- The lid of a drone's electronics hull, which also carries the battery box, a sensor tower and a side pod.
- Datum: hull centre, z = 0 on top of the frame plate inside.
- Hull rim: 336 x 378 mm, corners cut back 24 mm; a 7 mm wide foam seal, its squeezed top at z = 5.4. Tapping screws, 3.5 mm, at (±160, ±115), (±135, ±181), (±160, 0), (0, ±181).
- Everything on top sits at z = 14.
- Battery box: M4 screws into the frame plate at x = -88 and 118, y = -52 and 62. The battery presses on strips from x = -76 to 124 at y = -69 and 41, with up to 205 N.
- Tower screws (-142, 55), (-142, -82); pod screws (-30, -171), (54, -171).
- Cable grommets, 14 mm holes: (-142, -62), (151, -40), (151, -60), (151, -80).
- Screw heads on the frame plate rise 4 mm. Its middle window is 140 mm long in x and 136 mm wide, about the hull's centre; nothing in it comes within 8 mm of the plate's top under the strip at y = 41.
- Rain, spray; 60 a year.

The lid must seal at its edge and pass 205 N from the battery to the frame without bending. I therefore don't let the skin carry it. Two ribs under the battery strips reach down 12.5 mm and stand on the frame plate, one of them bridging its middle window, and so do the four 12 mm bosses of the box screws. The bridging rib does bend a little: half the load on a 200 mm strip is 0.51 N/mm, and over 140 mm, with free ends, the rib and 20 mm of skin sag 1.6 mm at 13 MPa. Sintered PA12 breaks at about 48 MPa, and the rib touches nothing below.

The skin is 1.5 mm. The edge is a solid band 7 mm wide, as wide as the seal it presses on. All ribs are 2 mm thick; those that cross the lid from side to side stop 6.4 mm above the plate, clear of the 4 mm screw heads. Two more ribs stiffen the part under the tower's feet.

Ribs, bosses and pilots at many places would need a costly mould, and 60 a year don't pay for one. Sintered PA12 gives them all in one piece. The rim screws' heads sink 3 mm, and the top edge has a 4 mm bevel. Tower and pod screw into blind 2.8 mm pilots, so they open no way for water. The rim and box screws go right through the lid: they and the grommets are set in silicone.

The part in CadQuery (millimetres):

```python
"""Deck. Here z = 0 lies 27 mm below the brief's datum; the top of the frame plate (the upper plate) is UPPER_FACE."""

import cadquery as cq

M4_HOLE = 4.5
TAPPER_HOLE = 3.9
TAPPER_PILOT = 2.8
UPPER_T = 2
PLATE_GAP = 50
BAY = PLATE_GAP / 2
UPPER_FACE = BAY + UPPER_T
WALL = 1.5
HULL_L = 336
HULL_W = 378
HULL_CORNER = 24
HULL_CORNER_R = 16
HULL_RIM = 31
RIM_W = 7
RIM_SCREWS, HEAD_SINK, HEAD_HOLE = [(160, 115), (135, 181)], 3, 7.4  # one quarter, with one more in the middle of each side
BOSS_D, BOSS_H = 9, 14
GASKET_GAP = 1.4
DECK_TOP, DECK_BEVEL = 41, 4
TOWER_SCREWS = [(-142, 55), (-142, -82)]
POD_SCREWS = [(-30, -171), (54, -171)]
TOWER_PORT = (-142, -62)
PORT_HOLE = 14
BATTERY_PORTS = [(151, -60), (151, -80), (151, -40)]  # plus, minus, data
BOX_OFFSET = -14
BOX_SCREWS = [(x, y) for x in (-88, 118) for y in (-52, 62)]
BATTERY, BATTERY_FROM = (236, 173, 108), -94
PAD = (200, 20, 6)
PAD_PITCH = 110
QUARTERS = [(1, 1), (-1, 1), (-1, -1), (1, -1)]


def four(x, y):
    return [(i * x, j * y) for i, j in QUARTERS]


def whole(quarter):
    half = quarter + [(-x, y) for x, y in reversed(quarter)]
    return half + [(-x, -y) for x, y in half]


def pegs(points, z, d, length):
    return cq.Workplane("XY", origin=(0, 0, z)).pushPoints(points).circle(d / 2).extrude(length)


def block(xs, ys, zs):
    size = [max(v) - min(v) for v in (xs, ys, zs)]
    return cq.Workplane("XY").box(*size, centered=False).translate((min(xs), min(ys), min(zs)))


HULL_PLAN = whole([(HULL_L / 2, HULL_W / 2 - HULL_CORNER), (HULL_L / 2 - HULL_CORNER, HULL_W / 2)])
RIM_HOLES = [p for at in RIM_SCREWS for p in four(*at)] + [p for s in (-1, 1) for p in ((0, s * RIM_SCREWS[1][1]), (s * RIM_SCREWS[0][0], 0))]
DECK_SEAT = HULL_RIM + GASKET_GAP


def hull(z, height, inset=0):
    plan = cq.Workplane("XY", origin=(0, 0, z)).polyline(HULL_PLAN).close()
    if inset:
        plan = plan.offset2D(-inset, "intersection")
    return plan.extrude(height).edges("|Z").fillet(max(HULL_CORNER_R - inset, 2))


BATTERY_AT = (BATTERY_FROM + BATTERY[0] / 2, BOX_OFFSET)
PAD_ROWS = [BOX_OFFSET + s * PAD_PITCH / 2 for s in (-1, 1)]

inner = DECK_TOP - WALL
deck = hull(DECK_SEAT, DECK_TOP - DECK_SEAT).faces(">Z").edges().chamfer(DECK_BEVEL)
deck = deck.cut(hull(DECK_SEAT, inner - DECK_SEAT, RIM_W))

for x in sorted({x for x, _ in BOX_SCREWS}):  # ribs under the battery
    deck = deck.union(block((x - 1, x + 1), (-HULL_W / 2 + 5, HULL_W / 2 - 5), (DECK_SEAT + 1, inner)))
for y in PAD_ROWS:  # these two stand on the upper plate, and carry the battery
    deck = deck.union(block((BOX_SCREWS[0][0], BOX_SCREWS[-1][0]), (y - 1, y + 1), (DECK_SEAT + 1, inner)))
    deck = deck.union(block((BATTERY_AT[0] - PAD[0] / 2, BOX_SCREWS[-1][0] + 1), (y - 1, y + 1), (UPPER_FACE, inner)))
for _, y in TOWER_SCREWS:  # ribs under the tower's feet
    deck = deck.union(block((5 - HULL_L / 2, BOX_SCREWS[0][0]), (y - 1, y + 1), (DECK_SEAT, inner)))
    deck = deck.union(block((RIM_W + 1 - HULL_L / 2, BOX_SCREWS[0][0] + 1), (y - 1, y + 1), (inner - BOSS_H + 4, inner)))

for holes, foot, boss, d in [(RIM_HOLES, DECK_SEAT, BOSS_D + 1, TAPPER_HOLE), (BOX_SCREWS, UPPER_FACE, BOSS_D + 3, M4_HOLE)]:
    deck = deck.union(pegs(holes, foot, boss, inner - foot))
    deck = deck.cut(pegs(holes, foot, d, DECK_TOP - foot))
deck = deck.cut(pegs(RIM_HOLES, DECK_TOP, HEAD_HOLE, -HEAD_SINK))

deck = deck.union(pegs(TOWER_SCREWS + POD_SCREWS, inner, BOSS_D, -(BOSS_H - 4)))
deck = deck.cut(pegs(TOWER_SCREWS + POD_SCREWS, DECK_TOP, TAPPER_PILOT, -(BOSS_H - 3.5)))
deck = deck.cut(pegs([TOWER_PORT] + BATTERY_PORTS, inner, PORT_HOLE, WALL))

result = deck
```
